Technicians open our carts' control cabinet from either flank, so each flank needs a removable outer skin. That makes 80 a year.

The opening is 385 mm long, starting at the cabinet's rear face. Heights count from the cabinet's base, y from its centre line. The fixed skin below ends at height 40. The flank's outer face is at y 375, the roof's top at 750, joined by a 60 mm outer radius; the fixed roof sheet ends at y 309. Leave 2 mm at each seam with the fixed sheets. A cheek and a hanging strip are welded inside later.

A pull handle made for a 40 x 80 mm opening, upright, sits in the skin at height 98, in the middle of its length.

Warm air has to leave: at least 1800 mm² of openings, most of it high up. One person lifts it off, so keep the skin below 6 kg.

The skin continues the cabinet's own shape: upright from height 42, rolled over at a 60 mm outer radius, and ending on the roof at y 311. It is 383 long. That leaves 2 mm at the sill, the roof and the fixed side.

2 mm DC01 bends easily and gives 745 x 383 x 2 mm of steel, about 4.5 kg. The curve and the short roof edge stiffen the top.

For air there are sixteen 13 mm holes, 2120 mm² in all. Ten form a triangle from height 564 to 642, where warm air gathers. Six more lie at 137 and 163, beside and above the handle's top. Round holes cost little on a laser and leave wide strips of sheet between them.

The handle's opening is 40 x 80 with 4 mm corners. The blank is cut flat, brushed at the edges because hands hold it there, rolled at the shoulder, and coated once its inner pieces are welded on.

CAD program (FreeCAD, mm):

```python
"""Side cover, drawn on the flank at +y.

x counts from the middle of its length, 191.5 from the cabinet's rear face; y from the cabinet's centre line, z from its base.
"""

import math

import FreeCAD as App
import Part
from FreeCAD import Vector

X, Y = Vector(1, 0, 0), Vector(0, 1, 0)
SIDES = (-1, 1)
HALF = 375
SKIN = 2
SEAM = 2
CAB_H = 750
CAB_R = 60
CAB_SEAM_Y = 309
DOOR_L, SILL_H = 383, 40
VENT_D, VENT_PITCH, VENT_RISE, VENT_LOW, VENT_HIGH = 13, 55, 26, 163, 564
LATCH_W = 40
LATCH_H = 80
LATCH_Z = 98


def rods(d, points, axis, length):
    """Round bars that start at points and run along axis."""
    return [Part.makeCylinder(d / 2, length, Vector(*p), axis) for p in points]


def rounded(w, h, r, t, corner):
    plate = Part.makeBox(w, t, h, corner)
    return plate.makeFillet(r, [e for e in plate.Edges if e.BoundBox.YLength > t / 2])


DOOR_MID, DOOR_LOW = DOOR_L / 2, SILL_H + SEAM


def shoulder(x0, x1, low, inner):
    """The skin of the flank at +y: upright, and rolled over to the roof."""
    cy, cz = HALF - CAB_R, CAB_H - CAB_R

    def bend(r):
        c = r * math.sqrt(0.5)
        return Part.Arc(Vector(x0, cy + r, cz), Vector(x0, cy + c, cz + c), Vector(x0, cy, cz + r)).toShape()

    def line(a, b):
        return Part.LineSegment(Vector(x0, *a), Vector(x0, *b)).toShape()

    r = CAB_R - SKIN
    section = Part.Wire([
        line((HALF, low), (HALF, cz)),
        bend(CAB_R),
        line((cy, CAB_H), (inner, CAB_H)),
        line((inner, CAB_H), (inner, CAB_H - SKIN)),
        line((inner, CAB_H - SKIN), (cy, CAB_H - SKIN)),
        bend(r),
        line((HALF - SKIN, cz), (HALF - SKIN, low)),
        line((HALF - SKIN, low), (HALF, low)),
    ])
    return Part.Face(section).extrude(X * (x1 - x0))


VENTS = ([((k - (3 - row) / 2) * VENT_PITCH, VENT_HIGH + row * VENT_RISE) for row in range(4) for k in range(4 - row)]
         + [((k - 1.5) * VENT_PITCH, VENT_LOW) for k in range(4)] + [(s * VENT_PITCH, VENT_LOW - VENT_RISE) for s in SIDES])

cover = shoulder(-DOOR_MID, DOOR_MID, DOOR_LOW, CAB_SEAM_Y + SEAM)
vents = rods(VENT_D, [(x, HALF, z) for x, z in VENTS], Y * -1, SKIN)
latch = rounded(LATCH_W, LATCH_H, 4, SKIN, Vector(-LATCH_W / 2, HALF - SKIN, LATCH_Z - LATCH_H / 2))
cover = cover.cut(vents + [latch])

result = cover
Part.show(result)
```
